Job: a double-acting air piston that drives one gripper jaw through 8 mm. All radii are from the gripper's axis, along the bore, with the jaw closed.

The bore is 24 mm from its floor at radius 5.5 to radius 19.6, then opens at 30° to 25 mm. The cap's face is at 55.3. Openings in the bore's wall, from 20.75 to 38.25, must stay free of pressure.

It carries these bought parts:
- cup seals 24×18×2.4 and 25×19×2.4
- a 10×3 rubber bumper at each end, standing 1.9 proud
- a 4×2 magnet at radius 33.4, facing a switch on either side

A vertical 9 mm steel barrel at radius 25.5 takes the thrust, 344 N at 0.7 MPa. A fitting tool with two 2 mm pins, 14.5 apart, turns the piston upright from the cap's end. For repair, a 3 mm blade through the roof opening pushes it out. We use 3,000 a year.

The length follows from the bore: 49.8 mm between floor and cap, less 8 mm of travel and two bumpers at 1.9 mm, leaves 38 mm. The seals sit 1.1 mm from the ends, so they stay on either side of the wall's openings over the whole stroke.

The body is turned from 6061-T6. One chucking cuts both diameters and both seal grooves, which keeps them concentric; a second cuts the bumper seat at the parted end. The body is then hard anodised. It runs 0.2 mm under each bore and floats on its seals, as the barrel brings no side load.

The cross hole is 9.1 mm, 18.1 mm from the inner face, with small countersinks. A groove 4 mm wide, down to 17 mm diameter, gives the repair blade a wall to push on once the piston stands in its open position. Seats 1.1 mm deep hold the bumpers.

Magnet pockets on both flanks let one piston serve a switch on either side. Two 2.2 mm holes in the outer face take the fitting tool. Holes of 2 mm would leave its 2 mm pins no play, and the anodising would close them a little more. At 2.2 mm there is still 1.05 mm of wall beside the bumper's seat.

The model, in FreeCAD:

```python
"""Piston. Along Z from the inner face; the drive pin passes along Y."""

from math import radians, tan
import FreeCAD as App
import Part
from FreeCAD import Vector

STROKE = 8  # of each jaw
DRILL_POINT = 118
ARM_R = 63
LEAD_IN = 0.3
BORE_D = 25
INNER_BORE_D = 24
FLOOR_R = 5.5
CONE_ANGLE = 30  # leads each piston seal into its bore
STEP_L = (BORE_D - INNER_BORE_D) / 2 / tan(radians(CONE_ANGLE))
RING_GROOVE_W = 1.3
RING_MARGIN = 1.5  # metal outside the groove of the cap's retaining ring; DIN 472 asks for 1.8, for loads far above a cap's
RING_GROOVE_R = ARM_R - RING_MARGIN - RING_GROOVE_W
RING_T = 1.2
CAP_T = 5
CAP_R = RING_GROOVE_R + RING_GROOVE_W - RING_T - CAP_T  # inner face
DRIVE_R = 25.5
BARREL_D = 9
BARREL_PLAY, BARREL_LEAD = 0.1, 0.5
BUMPER_T = 3
BUMPER_SEAT_D = 10.2
BUMPER_SEAT_DEPTH = 1.1
BUMPER_PROUD = BUMPER_T - BUMPER_SEAT_DEPTH
PISTON_R = FLOOR_R + BUMPER_PROUD
PISTON_L = CAP_R - BUMPER_PROUD - STROKE - PISTON_R
PISTON_PLAY, LAND, PISTON_STEP_AT = 0.2, 1.1, 14.5
PISTON_D, INNER_PISTON_D = BORE_D - PISTON_PLAY, INNER_BORE_D - PISTON_PLAY
SEAL_H, SEAL_GROOVE_W = 3, 2.7
SEAL_GROOVES = ((LAND, INNER_BORE_D), (PISTON_L - LAND - SEAL_GROOVE_W, BORE_D))  # where each starts, and its bore
PRY_AT, PRY_W, PRY_D = 6, 4, 17  # a blade in this groove pushes piston and cap out for service
PIN_AT = DRIVE_R - PISTON_R
CLOCK_D, CLOCK_DEPTH, CLOCK_PITCH = 2.2, 3, 14.5  # for the two 2 mm pins of the fitting tool, which holds the cross hole upright
MAGNET_AT = 26
POCKET_D, POCKET_DEPTH = 4.1, 2.5  # one a side, for a switch on either flank
OVERSHOOT = 1  # of the cutters that enter through the round flank


def point_length(d):
    return d / 2 / tan(radians(DRILL_POINT / 2))


def revolved(*outline):
    """A solid of revolution about Z from (radius, z) points."""
    points = [Vector(r, 0, z) for r, z in outline]
    face = Part.Face(Part.makePolygon(points + points[:1]))
    return face.revolve(Vector(0, 0, 0), Vector(0, 0, 1), 360)


def groove(r, z, depth, width):
    """A ring from radius r outwards and from z upwards."""
    return revolved((r, z), (r + depth, z), (r + depth, z + width), (r, z + width))


def drilled(*steps):
    """A blind hole from the origin down -Z: steps of (diameter, depth), ending in the drill's point."""
    outline, top = [(0, 0)], 0
    for d, depth in steps:
        outline += [(d / 2, -top), (d / 2, -depth)]
        top = depth
    return revolved(*outline, (0, -top - point_length(steps[-1][0])))


def placed(shape, position, z_dir):
    """A copy of the shape at the position, with its Z axis along z_dir."""
    placement = App.Placement(position, App.Rotation(Vector(0, 0, 1), z_dir))
    return shape.transformed(placement.toMatrix())


inner, outer = INNER_PISTON_D / 2, PISTON_D / 2
piston = revolved((0, 0), (inner - LEAD_IN, 0), (inner, LEAD_IN), (inner, PISTON_STEP_AT), (outer, PISTON_STEP_AT + STEP_L),
                  (outer, PISTON_L - LEAD_IN), (outer - LEAD_IN, PISTON_L), (0, PISTON_L))
cutters = [groove(bore / 2 - SEAL_H, z, SEAL_H, SEAL_GROOVE_W) for z, bore in SEAL_GROOVES]
cutters.append(groove(PRY_D / 2, PRY_AT, PRY_D, PRY_W))

# Bumper seats, cross hole, holes for the fitting tool, magnet pockets
for z in (0, PISTON_L):
    cutters.append(Part.makeCylinder(BUMPER_SEAT_D / 2, 2 * BUMPER_SEAT_DEPTH, Vector(0, 0, z - BUMPER_SEAT_DEPTH)))
cross = (BARREL_D + BARREL_PLAY) / 2
half_cross = revolved((0, OVERSHOOT), (cross + BARREL_LEAD + OVERSHOOT, OVERSHOOT), (cross, -BARREL_LEAD),
                      (cross, -outer), (0, -outer))
clock_hole = drilled((CLOCK_D, CLOCK_DEPTH))
pocket = drilled((POCKET_D, POCKET_DEPTH + OVERSHOOT))
for side in (1, -1):
    cutters.append(placed(half_cross, Vector(0, side * outer, PIN_AT), Vector(0, side, 0)))
    cutters.append(clock_hole.translated(Vector(side * CLOCK_PITCH / 2, 0, PISTON_L)))
    cutters.append(placed(pocket, Vector(side * (outer + OVERSHOOT), 0, MAGNET_AT), Vector(side, 0, 0)))

for cutter in cutters:
    piston = piston.cut(cutter)

result = piston
Part.show(result)
```
